- Gives a small bed robot its grip on cotton sheets. Two driven wheels carry up to 2.7 N each.
- Datum: the wheel's axis and the hub's inner face. The hub is 25 mm in diameter and 12 mm wide, with a ridge round its middle 0.6 mm high and 2.6 mm wide at its foot, its flanks at 45°.
- The axle stands about 15 mm above the ground.
- The wheel turns in a well 35 mm long and 15 mm wide, where lint collects.
- The motor gives 0.045 N m steadily, 0.14 N m at its limit, and 60 rpm.
- Needed: 100,000 a year.

Grip on cloth asks for a soft, clean rubber, and silicone leaves no marks on sheets. The tyre is pressed as a ring with an inner diameter of 24 mm and stretched 4 % on to the 25 mm hub. A groove inside takes the hub's ridge, so side forces can't walk it off.

Under the tread's grooves 2.1 mm of the 3 mm thickness runs unbroken round the ring. With a modulus near 2 MPa, the stretch, 3.6 % on average through those 2.1 mm, presses it on with about 11 N. At a friction of 0.5 that holds 0.07 N m. This covers the steady torque about one and a half times; at the motor's limit the tyre may creep, which must be tried.

The outside is moulded at 30 mm and grows to nearly 31 mm on the hub, which leaves about 2 mm to the well for lint. Twenty-four cross grooves, 0.9 mm deep and 1.6 mm wide, bite into bedding. The outer edges are rounded at 1.4 mm so that they don't dig in during turns.

The part in FreeCAD (millimetres):

```python
"""Tyre. As moulded, 4 % under the hub."""

import FreeCAD as App
import Part
from FreeCAD import Vector

WHEEL_D, WHEEL_W, TREAD_H, TREADS, TREAD_GAP, TYRE_STRETCH = 30, 12, 0.9, 24, 1.6, 0.5
HUB_D = 25
HUB_RIDGE_H = 0.6
HUB_RIDGE_W = 2.6


def hub_ridge(radius):
    """The section of the ridge that keeps the tyre on."""
    half = HUB_RIDGE_W / 2
    return [Vector(radius + r, 0, WHEEL_W / 2 + z) for r, z in ((0, -half), (HUB_RIDGE_H, HUB_RIDGE_H - half), (HUB_RIDGE_H, half - HUB_RIDGE_H), (0, half))]


seat, out = HUB_D / 2 - TYRE_STRETCH, WHEEL_D / 2
origin, axis = Vector(0, 0, 0), Vector(0, 0, 1)

points = [Vector(seat, 0, 0), Vector(out, 0, 0), Vector(out, 0, WHEEL_W), Vector(seat, 0, WHEEL_W), *hub_ridge(seat)[::-1]]
section = Part.Face(Part.makePolygon(points + points[:1]))
section.rotate(origin, axis, 180 / TREADS)  # the seam falls in a tread gap
tyre = section.revolve(origin, axis, 360)
rims = [e for e in tyre.Edges if isinstance(e.Curve, Part.Circle) and e.Curve.Radius > out - 0.01]
tyre = tyre.makeFillet(1.4, rims)

gap = Part.makeBox(2 * TREAD_H, TREAD_GAP, WHEEL_W, Vector(out - TREAD_H, -TREAD_GAP / 2, 0))
gap = gap.makeFillet(0.5, [e for e in gap.Edges if e.BoundBox.ZLength > WHEEL_W / 2])
tyre = tyre.cut([gap.rotated(origin, axis, (i + 0.5) * 360 / TREADS) for i in range(TREADS)])

result = tyre
Part.show(result)
```
